This cover gives a palm-size drone its face and closes the hatches over its electronics. It sits on a flat deck 1.3 mm thick, which is the height datum; x and y start at the centre of the rotor circle, with the nose toward -y. Screws of 1.4 x 4 mm come up through the deck at (0, -26.7) and (±9.6, 8.2). Locating holes wait at (0, -30.2), 1.8 mm wide, and at (±22.1, 29), 1.3 mm wide.

Under it, an aerial rises 3.1 mm above the deck within x ±6, y -8 to 4. A red light block lies at y -24.9 to -18.8, 2.7 mm high in front and 1.9 mm behind, and must show on both sides as eyes and be held down. Propeller blades sweep 17 mm round (±24, 41.6), 5.6 mm above the deck. The cover may rise 9.8 mm. It gets squeezed when the drone is picked up. We need 100,000 a year, from a mould without slides.

The styling is free, but both eyes must open sideways without a slide. I cut one window straight across the head, open to the deck, so a ridge on the mould's core forms both eyes in a plain upward pull. The same cut traps the light block under the brows.

It is moulded in ABS with a wall of about 1 mm. The shell is domed, which stiffens it against a squeezing hand, and it rises far above the aerial. Brows, a crest 0.6 mm proud and a tail one step lower make the face. Two horns run back along the rear arms; they stay within about 2 mm of the deck and so pass under the blades.

The nose is solid, to hold its screw and peg. The other two screws enter 3 mm posts. Three pegs locate nose and horns. The gate is on the end of the nose peg, where the deck hides its mark.

The model, in build123d:

```python
"""Canopy. Heights count from the ground under the drone, so the deck lies at z = 33.2."""

import math
from functools import cache
from build123d import *

DECK = 33.2
ROOF_DROP = 1.3  # thickness of the deck, which the pegs pass through
DRAFT = 1.5
CANOPY = [  # y, half width at the brow line, height there, height on the centre line, lean of the side
    (-35, 3.2, 32, 32.7, 4), (-30, 3.2, 34.4, 35.4, 4), (-25.6, 2.9, 36.3, 37.2, 5), (-18.7, 5.6, 36, 39.4, 14),
    (-11, 9.7, 36.2, 41.2, 30), (-4, 12.4, 36.5, 42.2, 45), (4, 13.7, 36, 42.2, 40), (13, 13.7, 35.5, 40.2, 32),
    (19, 11.3, 35, 37.6, 28), (23.3, 7.5, 34.5, 35.2, 26)]
CREST = [(0, -34.2), (2.4, -31.5), (2.6, -26), (3.4, -21.2), (4.7, -17), (6.7, -12.6), (9.3, -8.6), (8.6, -2.4), (6.2, 1.6), (2.4, 3.4)]
ARROW = [(0, -16.1), (3.8, -6.8), (2.4, -4.6), (2.4, 3.4)]
BROWS = [(0, -25.4), (18, -25.4), (18, 6.5), (11, 4), (5, 5.5), (0, 5.5)]
SHOULDER, SHOULDER_RISE = [(7, 6.8), (15.4, 7.6), (15.4, 10.2), (8.2, 9.4)], 0.7
CANOPY_FOOT = DECK - 4  # the sections run on below the deck, and are trimmed there
CREST_RISE, BROW_EDGE, TAIL_STEP, CANOPY_WALL = 0.6, 0.7, 0.35, 1.05
HORN = [(0.5, 12.6, 16.3, 35.3), (7.5, 14.2, 18.3, 35), (14, 17.3, 20.1, 34.6), (31, 21.4, 23.4, 34.1)]  # y, inner x, outer x, top
EYE = [(-25, 36), (-18.7, 35.2)]  # y and top of its two ends
SCREW_HOLE, NOSE_SCREW, CANOPY_SCREWS = 3.2, (0, -26.7), [(hand * 9.6, 8.2) for hand in (1, -1)]
NOSE_PEG = (0, -30.2, 1.6)  # x, y and diameter; the canopy is gated on its end
PEGS = [NOSE_PEG, *((hand * 22.1, 29, 1.1) for hand in (1, -1))]
PILOT_D = 1.1
BOSS_D = 3
BASE = (Align.CENTER, Align.CENTER, Align.MIN)
HANG = (Align.CENTER, Align.CENTER, Align.MAX)


def mirrored(half):
    """The closed outline of which this is the left half."""
    return [p for p in half if p[0]] + [p for p in half[-1:] if not p[0] and p[1] != half[-2][1]] + \
        [(-x, y) for x, y in reversed(half) if x] + [p for p in half[:1] if not p[0] and p[1] != half[1][1]]


def taper(height, angle=DRAFT):
    return abs(height) * math.tan(math.radians(angle))


def outline(points, plane):
    """A polygon on a plane, or level at that height."""
    with BuildSketch(plane if isinstance(plane, Plane) else Plane.XY.offset(plane)) as sketch:
        Polygon(*points, align=None)
    return sketch.sketch


def faceted(sections):
    """A ruled loft through polygons, whose flat sides are true planes."""
    body = Solid.make_loft([section.face().outer_wire() for section in sections], ruled=True)
    return Solid(Shell([Face(Wire.make_polygon([edge @ 0 for edge in side.outer_wire().order_edges()])) if side.is_planar else side for side in body.faces()]))


def oblong(x0, x1, y0, y1):
    return [(x0, y0), (x1, y0), (x1, y1), (x0, y1)]


def sided(points, hand):
    """An anticlockwise outline on the left, or its image on the right."""
    return [(hand * x, y) for x, y in points][::hand]


def canopy_section(y, half, brow, top, lean, shrink):
    """A leaning side up to the brow's upright edge, and an arc from there to the crease on the centre line."""
    half, brow, top = half - 0.9 * shrink, brow - 0.6 * shrink, top - shrink
    under = (half + 0.04, brow - BROW_EDGE)
    foot = under[0] + taper(under[1] - CANOPY_FOOT, lean)
    with BuildSketch(Plane.XZ.offset(-y)) as section:
        with BuildLine():
            Polyline((-half, brow), (-under[0], under[1]), (-foot, CANOPY_FOOT), (foot, CANOPY_FOOT), under, (half, brow))
            for hand in (1, -1):
                ThreePointArc((hand * half, brow), (hand * 0.56 * half, top - 0.36 * (top - brow)), (0, top))
        make_face()
    return section.sketch


@cache
def dome(shrink=0.0):
    with BuildPart() as body:
        loft([canopy_section(*row, shrink) for row in CANOPY])
    return body.part


def crest_plan():
    """The crest from the nose to its two wings, with the arrow sunk into it."""
    with BuildSketch(Plane.XY.offset(DECK - 1)) as plan:
        with BuildLine():
            for hand in (1, -1):
                edge, arrow = ([(hand * x, y) for x, y in points] for points in (CREST, ARROW))
                Polyline(*edge[:3])
                Spline(*edge[2:7])
                Spline(*edge[6:])
                Polyline(*arrow)
        make_face()
    return plan.sketch


@cache
def canopy_room():
    # Hollow
    with BuildPart() as room:
        for shrink, y0, y1 in ((CANOPY_WALL, -24.2, 3), (CANOPY_WALL + TAIL_STEP, 2, 22)):
            with BuildPart():
                add(dome(shrink))
                extrude(outline(oblong(-20, 20, y0, y1), DECK - 1), amount=12, mode=Mode.INTERSECT)
    return room.part


@cache
def eye_window(play=0.0):
    """Both eye openings, as one cut across the head."""
    (front, high), (rear, low) = EYE
    with BuildPart() as window:
        side = [(front + play, DECK - 1), (rear - play, DECK - 1), (rear - play, low - play), (front + play, high - play)]
        extrude(outline(side, Plane.YZ), amount=8, both=True)
    return window.part


def pilot_hole(depth):
    # With a lead-in, and a coned end that follows the screw's point
    r = PILOT_D / 2
    with BuildPart() as hole:
        with BuildSketch(Plane.XZ):
            Polygon((0, 0), (r + 0.2, 0), (r, 0.3), (r, depth - 0.6), (0.2, depth), (0, depth), align=None)
        revolve(axis=Axis.Z)
    return hole.part


@cache
def make_canopy():
    with BuildPart() as canopy:
        with BuildPart():  # brows
            add(dome())
            extrude(outline(mirrored(BROWS), DECK - 1), amount=12, mode=Mode.INTERSECT)
        with BuildPart():  # tail, a step lower
            add(dome(TAIL_STEP))
            extrude(outline(oblong(-20, 20, 0, 23.2), DECK - 1), amount=12, mode=Mode.INTERSECT)
        with BuildPart():  # crest
            with Locations((0, 0, CREST_RISE)):
                add(dome())
            extrude(crest_plan(), amount=12, dir=(0, 0, 1), mode=Mode.INTERSECT)
        with BuildPart():  # a raised shoulder behind each brow
            with Locations((0, 0, SHOULDER_RISE)):
                add(dome())
            with BuildSketch(Plane.XY.offset(DECK - 1)):
                for hand in (1, -1):
                    Polygon(*sided(SHOULDER, hand), align=None)
            extrude(amount=12, mode=Mode.INTERSECT)
        with BuildPart():  # horns along the rear arms
            for hand in (1, -1):
                add(faceted([outline([(hand * x, z) for x, z in ((inner, DECK - 1), (outer, DECK - 1), (outer - 0.1, top - 0.15), (inner + 0.1, top))], Plane.XZ.offset(-y))
                      for y, inner, outer, top in HORN]))
        split(bisect_by=Plane.XY.offset(DECK))
        add(canopy_room(), mode=Mode.SUBTRACT)
        add(eye_window(), mode=Mode.SUBTRACT)

        # Posts and holes for its three screws, and pegs that locate nose and horns
        with BuildPart():
            with Locations(*[(x, y, DECK) for x, y in CANOPY_SCREWS]):
                Cone(BOSS_D / 2 - 0.1, BOSS_D / 2, 7, align=BASE)
            add(dome(TAIL_STEP + 0.5), mode=Mode.INTERSECT)
        with Locations(*[(*at, DECK) for at in (NOSE_SCREW, *CANOPY_SCREWS)]):
            add(pilot_hole(SCREW_HOLE), mode=Mode.SUBTRACT)
        for x, y, d in PEGS:
            with Locations((x, y, DECK - ROOF_DROP)):
                Cylinder(d / 2, ROOF_DROP, align=BASE)
                Cone(d / 2 - 0.2, d / 2, 0.3, align=HANG)
    return canopy.part


result = make_canopy()
```
